A camera boom is a hollow aluminium link. At its root, two 20 mm holes in the 3 mm side wall let a fitter reach a pin inside. We need a removable cap over them.

Datum is the boom's pivot axis, with 0° along the boom. The holes' centres lie 35 mm from it, at +75° and −75°. The wall has three M4 threads on an 84 mm circle, at 0°, 120° and 240°. On the axis itself is a flush screw with an 18 mm head that holds the boom to its drive; it should stay reachable with the cap on.

The cap carries no load. It keeps out splashes and dust, and is taken off only for service. The wall's flat end reaches 52 mm behind the axis. Quantity: six a year.

With no load to carry, a flat disc is enough: 2 mm aluminium 6061-T6, cut by laser and painted like the boom.

The access holes reach 35 + 10 = 45 mm from the axis. The disc's radius is 50 mm, so it laps them by 5 mm and still ends 2 mm inside the wall's rear edge.

A 20 mm hole in the middle leaves the 18 mm screw head free for a key. Between this hole and the access holes 15 mm of disc remain.

Three 4.5 mm holes on the 84 mm circle take M4 button screws, 8 mm from the rim. There is no seal: the disc sheds splashes but isn't watertight.

The part in build123d (millimetres):

```python
"""Root cap."""

import math
from build123d import *

def polar(radius, angle, centre=(0, 0)):
    return (centre[0] + radius * math.cos(math.radians(angle)), centre[1] + radius * math.sin(math.radians(angle)))


def ring(pcd, count, start=45, centre=(0, 0)):
    return [polar(pcd / 2, start + k * 360 / count, centre) for k in range(count)]


def at_z(z, points):
    return [(x, y, z) for x, y in points]


CLEAR = {3: 3.4, 4: 4.5, 5: 5.5, 6: 6.6, 8: 9, 10: 11, 12: 13.5, 16: 17.5}
UP = (0, 0, 1)
ROOT_CAP = 100
ROOT_CAP_PCD = 84


def polygon(*corners):
    """A face through (x, y) corners; a third number rounds the corner, or chamfers it if negative."""
    turns = []
    for before, corner, after in zip(corners[-1:] + corners[:-1], corners, corners[1:] + corners[:1]):
        p, size = Vector(corner[:2]), corner[2] if len(corner) > 2 else 0
        a, b = (Vector(before[:2]) - p).normalized(), (Vector(after[:2]) - p).normalized()
        half = math.radians(a.get_angle(b)) / 2
        run = size / math.tan(half) if size > 0 else -size
        turns.append((p + a * run, p + (a + b).normalized() * (size / math.sin(half) - size) if size > 0 else None, p + b * run))
    edges = []
    for (start, middle, end), following in zip(turns, turns[1:] + turns[:1]):
        if (end - start).length > 1e-6:
            edges.append(Edge.make_line(start, end) if middle is None else Edge.make_three_point_arc(start, middle, end))
        if (following[0] - end).length > 1e-6:
            edges.append(Edge.make_line(end, following[0]))
    face = Face(Wire(edges))
    return face if face.normal_at().Z > 0 else -face


def sunk(points, into, *steps):
    """Cuts a stepped hole, given as (diameter, depth) corners, at each point."""
    tool = Solid.revolve(Plane.XZ * polygon((0, 0), *((d / 2, -z) for d, z in steps)), 360, Axis.Z)
    with Locations(*(Plane(p, z_dir=-Vector(into)) for p in points)):
        add(tool, mode=Mode.SUBTRACT)


def drilled(points, into, d, depth):
    sunk(points, into, (d, 0), (d, depth), (0, depth))


with BuildPart() as cap:
    with BuildSketch():
        Circle(ROOT_CAP / 2)
        Circle(10, mode=Mode.SUBTRACT)
    extrude(amount=2)
    drilled(at_z(0, ring(ROOT_CAP_PCD, 3, 0)), UP, CLEAR[4], 2)

result = cap.part
```
